This piece holds a servo motor's front bearing and bolts the motor to its machine. Datum: flange face, z = 0, rising into the motor.
- Machine: 60 mm square face; pilot 50 h7, 3 high; four M5 on a 70 circle at 45°, cap heads on the motor's side.
- Bearing 35 x 11 at z = 6 to 17. A cap clamps it: rim 45.6 across, its back at z = 2.5; spigot 35 across, from there to the bearing at z = 6, with an O-ring 33 x 1 that seals in the bearing's seat; three M2 x 6 on radius 20.6 at 30, 150, 270°.
- A 29.2 mm rotor passes through from the front.
- Stator barrel: face at z = 22.5, bore 53, O-ring 51 x 1. Four M3 tie screws on radius 30 at 60, 150, 240, 330°, tips at z = 16. Dowel 2.5, 4 mm deep, radius 30.3, 300°.
- Winding end from z = 19, radius 15 to 24.5, potted to this piece to shed heat.
- Bearing: 334 N across, 124 N along; 3.8 N m, 95 °C, IP54.
- 20,000 a year.

The piece joins a bearing seat, a flange and a heat path, at a volume that pays for a die. I take A380, die-cast, with 0.5 mm of stock on the fits, turned from both ends. Paint stays off the machined faces.

The flange is 6 mm thick. Behind it the corners are fluted, so the M5 heads have room. The bearing hub ends at z = 18.5, just before the winding, with a wall of 2.5 mm round the seat. The shoulder behind the bearing is bored to 31 mm, which lets the rotor through and still leaves 2 mm for the outer ring.

The recess floor lies at z = 2.7, 0.2 mm clear of the cap's rim, so the cap clamps the bearing and not the floor. Three ribs behind the cap screws keep their holes blind. The tie threads run from z = 12 to 22.5, so the screws hold over 6.5 mm. The 3 mm spigot carries the O-ring inside the circle of screws.

The part in CadQuery (millimetres):

```python
"""Front housing."""

import math
import cadquery as cq

FRAME = 60
LAND = 37.5
FLUTE_R = 7
BEVEL = 1.3
FLANGE_T = 6
FLANGE_R = 2.5
FRONT_PARTING = 15.5
FRONT_END = 22.5
HALF = FRAME / 2
SWING = 43  # a radius that clears the flange's corners
DRAFT = 1
CORE_DRAFT = 2
FLANGE_DRAFT = 0.8
PARTING_STEP = 0.1  # the seam that the dies leave round the housing
STOCK = 0.5  # on cast faces that are machined
LEAD_IN = 0.5
EDGE = 0.3
MOUTH = 0.2
PILOT_D = 50
PILOT_H = 3
RECESS_D = 46
MOUNT_R = 35
MOUNT_ANGLES = (45, 135, 225, 315)
MOUNT_HOLE = 5.5
MOUNT_SINK = 6.3
TIE_R = 30
TIE_ANGLES = (60, 150, 240, 330)
TIE_SINK = 5
TIE_RELIEF = 12
SPARE_ANGLES = (30, 120, 210)
DOWEL_R = 30.3  # midway between the stator's seat and the outside
DOWEL_ANGLE = 300
DOWEL_D = 2.5
DOWEL_HOLE_L = 5
DOWEL_TIGHT = DOWEL_D - 0.02
CLEAR = {2: 2.4, 2.5: 2.9, 3: 3.4}
PITCH = {2: 0.4, 2.5: 0.45, 3: 0.5, 4: 0.7}
SPIGOT_D = 53
SPIGOT_L = 3
SPIGOT_PLAY = 0.04
SPIGOT_WALL = 1.7
GROOVE_AT = 0.7
GROOVE_W = 1.4
GROOVE_DEEP = 0.8
FRONT_BEARING = (15, 35, 11, 21.4)
FRONT_BEARING_Z = 6
FRONT_SHOULDER = FRONT_BEARING_Z + FRONT_BEARING[2]
FRONT_HUB_END = 18.5
FRONT_HUB_R = 20
FRONT_WALL = 4.8
FRONT_RIB_END = 10.5
ROTOR_WAY = 31  # the finished rotor goes in through this bore
RIB_W = 6
CAP_T = 2.5
CAP_FLOOR = CAP_T + 0.2  # the rim stays clear of it, so the spigot clamps even the narrowest bearing
CAP_SCREW_R = 20.6
CAP_ANGLES = (30, 150, 270)
CAP_THREAD_L = 5
PILOT_CONTOUR = [(PILOT_D / 2 - EDGE, -PILOT_H), (PILOT_D / 2, EDGE - PILOT_H), (PILOT_D / 2, 0)]
FRONT_BORE = [(RECESS_D / 2 + EDGE, -PILOT_H), (RECESS_D / 2, EDGE - PILOT_H), (RECESS_D / 2, CAP_FLOOR),
              (FRONT_BEARING[1] / 2 + EDGE, CAP_FLOOR), (FRONT_BEARING[1] / 2, CAP_FLOOR + LEAD_IN), (FRONT_BEARING[1] / 2, FRONT_SHOULDER),
              (ROTOR_WAY / 2, FRONT_SHOULDER), (ROTOR_WAY / 2, FRONT_HUB_END + 1)]


def polar(radius, angle):
    return radius * math.cos(math.radians(angle)), radius * math.sin(math.radians(angle))


def lean(depth, angle=DRAFT):
    return depth * math.tan(math.radians(angle))


def on_face(z, way, radius, angles):
    """Places on a face square to the axis, which looks to the rear (way 1) or to the front (way -1)."""
    return [cq.Location(cq.Plane((*polar(radius, a), z), (1, 0, 0), (0, 0, way))) for a in angles]


def placed(tool, places):
    """Copies of a tool at the places."""
    return cq.Workplane().newObject([tool.val().moved(place) for place in places])


def profile(points):
    """A closed sketch through the points; a third number rounds that corner."""
    corners = [p[:2] for p in points]
    sketch = cq.Sketch().polygon([*corners, corners[0]])
    for x, y, radius in (p for p in points if len(p) == 3):
        sketch = sketch.reset().vertices(cq.selectors.NearestToPointSelector((x, y, 0))).fillet(radius)
    return sketch.reset()


def revolved(sketch):
    """A sketch of radius and height, turned about the Z axis."""
    return cq.Workplane("XZ").placeSketch(sketch).revolve(360, (0, 0, 0), (0, 1, 0))


def bored(contour):
    """The room inside a turned contour."""
    return profile([(0, contour[0][1]), *contour, (0, contour[-1][1])])


def turned(contour):
    """All that lies outside a turned contour and beyond its end face."""
    tip, root = contour[0][1], contour[-1][1]
    past = tip + math.copysign(2 * STOCK, tip - root)
    return profile([(0, tip), *contour, (SWING, root), (SWING, past), (0, past)])


def ring(inner_d, outer_d, z0, z1):
    return profile([(inner_d / 2, z0), (outer_d / 2, z0), (outer_d / 2, z1), (inner_d / 2, z1)])


def spigot_contour(d, face, way):
    radius, tip = (d - SPIGOT_PLAY) / 2, face + way * SPIGOT_L
    return [(radius - EDGE, tip), (radius, tip - way * EDGE), (radius, face)]


def spigot_groove(d, face, way):
    return ring(d - 2 * GROOVE_DEEP, d, face + way * GROOVE_AT, face + way * (GROOVE_AT + GROOVE_W))


def cast_boss(d, face, way, length=SPIGOT_L):
    """A spigot or pilot as cast, with its stock and draft."""
    root, foot = d / 2 + STOCK + lean(length, CORE_DRAFT), face + way * STOCK
    return bored([(d / 2 + STOCK, foot + way * length), (root, foot, 0.6), (root + 1, foot), (root + 1, face)])


def core_pin(d, depth):
    return revolved(bored([(d / 2, 0), (d / 2 - lean(depth, CORE_DRAFT), -depth, 0.8)]))


def flutes():
    return (
        cq.Sketch()
        .rarray(LAND + HALF, LAND + HALF, 2, 2)
        .rect(HALF, HALF)
        .reset()
        .vertices()
        .fillet(FLUTE_R)
        .reset()
    )


def frame_outline():
    inner = LAND / 2 + EDGE
    return (
        cq.Sketch()
        .rect(FRAME, FRAME)
        .rarray(LAND + HALF, LAND + HALF, 2, 2)
        .rect(HALF, HALF, mode="s")
        .reset()
        .vertices(cq.selectors.BoxSelector((-inner, -inner, -1), (inner, inner, 1)))
        .fillet(FLUTE_R)
        .reset()
        .vertices(">X or <X or >Y or <Y")
        .chamfer(BEVEL)
        .reset()
    )


def drilled(d, depth, mouth=0.0):
    """A blind hole down from Z = 0, with a carbide drill's point and a chamfered mouth."""
    top = [(d / 2 + mouth, 0), (d / 2, -mouth)] if mouth else [(d / 2, 0)]
    return revolved(profile([(0, 0), *top, (d / 2, -depth), (0, -depth - lean(d / 2, 20))]))


def tap_drill_depth(d, length):
    return length + 2 * PITCH[d]


def tapped(d, length, mouth=MOUTH):
    thread = revolved(bored([(d / 2 + mouth, 0), (d / 2, -mouth), (d / 2, -length)]))
    return drilled(d - PITCH[d], tap_drill_depth(d, length)).union(thread)


def dowel_hole(d):
    seat = revolved(bored([(d / 2 + EDGE, 0), (d / 2, -EDGE), (d / 2, -DOWEL_HOLE_L)]))
    return drilled(DOWEL_D - 0.2, DOWEL_HOLE_L + 1).union(seat)


def pockets(inner_r, outer_r, ribs):
    """The room between a bearing hub and the outer wall, parted by evenly spaced ribs, the first along X."""
    return (
        cq.Sketch()
        .circle(outer_r)
        .circle(inner_r, mode="s")
        .parray(HALF / 2, 0, 360, ribs)
        .rect(HALF, RIB_W, mode="s")
        .reset()
        .vertices()
        .fillet(1.5)
        .reset()
    )


def front_block():
    """The front housing's outside, from the die parting to the flange face."""
    side = FRAME - 2 * PARTING_STEP
    outline = cq.Sketch().rect(side, side).vertices().fillet(FLANGE_R).reset()
    return (
        cq.Workplane(origin=(0, 0, FRONT_PARTING))
        .placeSketch(outline)
        .extrude(-FRONT_PARTING - STOCK, taper=FLANGE_DRAFT)
    )


def front_core():
    """The cored recess and bearing seat, and the leads of the flange's holes."""
    recess, seat, way = RECESS_D / 2 - STOCK, FRONT_BEARING[1] / 2 - STOCK, ROTOR_WAY / 2 - STOCK
    core = revolved(bored([(recess + 0.1, -PILOT_H - STOCK), (recess - 0.1, CAP_FLOOR - STOCK, 0.8), (seat + 0.2, CAP_FLOOR - STOCK), (seat - 0.2, FRONT_SHOULDER - STOCK, 0.8),
                           (way + 0.1, FRONT_SHOULDER - STOCK), (way, FRONT_HUB_END)]))
    mount_lead = revolved(bored([(MOUNT_HOLE / 2 - EDGE, 0), (MOUNT_HOLE / 2 - STOCK, -FLANGE_T - STOCK)]))
    return (
        core
        .union(placed(mount_lead, on_face(-STOCK, -1, MOUNT_R, MOUNT_ANGLES)))
        .union(placed(core_pin(CLEAR[3] - STOCK, 8.5), on_face(-STOCK, -1, TIE_R, TIE_ANGLES)))
    )


def front_casting():
    room_r = SPIGOT_D / 2 - SPIGOT_WALL
    mouth = FRONT_END + SPIGOT_L + STOCK
    floor_r, hub_r = room_r - lean(mouth - FRONT_RIB_END, 1.5), FRONT_HUB_R + lean(FRONT_HUB_END - FRONT_RIB_END, CORE_DRAFT)
    parting = cq.Workplane(origin=(0, 0, FRONT_PARTING))
    casting = (
        front_block()
        .cut(parting.placeSketch(flutes()).extrude(FLANGE_T - FRONT_PARTING, taper=DRAFT))
        .union(parting.placeSketch(frame_outline()).extrude(FRONT_END + STOCK - FRONT_PARTING, taper=DRAFT))
        .union(revolved(cast_boss(PILOT_D, 0, -1, PILOT_H)))
        .union(revolved(cast_boss(SPIGOT_D, FRONT_END, 1)))
        .cut(front_core())
    )
    # Room for the winding's end, and pockets round the bearing hub
    room = revolved(bored([(room_r, mouth), (floor_r, FRONT_RIB_END), (hub_r, FRONT_RIB_END), (FRONT_HUB_R, FRONT_HUB_END)]))
    hub_pockets = (
        cq.Workplane()
        .transformed(rotate=(0, 0, CAP_ANGLES[0]), offset=(0, 0, FRONT_RIB_END))
        .placeSketch(pockets(hub_r + 0.1, floor_r - 0.1, len(CAP_ANGLES)))
        .extrude(FRONT_WALL - FRONT_RIB_END, taper=CORE_DRAFT)
        .faces("<Z")
        .edges()
        .fillet(0.8)
    )
    return (
        casting
        .cut(room)
        .cut(hub_pockets)
        .cut(placed(core_pin(4.5, 15), on_face(FRONT_END + STOCK, 1, TIE_R, SPARE_ANGLES)))
    )


housing = front_casting()
for cut in (turned(PILOT_CONTOUR), bored(FRONT_BORE), turned(spigot_contour(SPIGOT_D, FRONT_END, 1)), spigot_groove(SPIGOT_D, FRONT_END, 1)):
    housing = housing.cut(revolved(cut))
mount = drilled(MOUNT_HOLE, FLANGE_T + 1, (MOUNT_SINK - MOUNT_HOLE) / 2)
relief = drilled(CLEAR[3], TIE_RELIEF, (TIE_SINK - CLEAR[3]) / 2)
thread = drilled(3, FRONT_END - TIE_RELIEF + 1, MOUTH)
for hole, places in ((mount, on_face(0, -1, MOUNT_R, MOUNT_ANGLES)),
                     (relief, on_face(0, -1, TIE_R, TIE_ANGLES)),
                     (thread, on_face(FRONT_END, 1, TIE_R, TIE_ANGLES)),
                     (tapped(2, CAP_THREAD_L), on_face(CAP_FLOOR, -1, CAP_SCREW_R, CAP_ANGLES)),
                     (dowel_hole(DOWEL_TIGHT), on_face(FRONT_END, 1, DOWEL_R, [DOWEL_ANGLE]))):
    housing = housing.cut(placed(hole, places))

result = housing
```
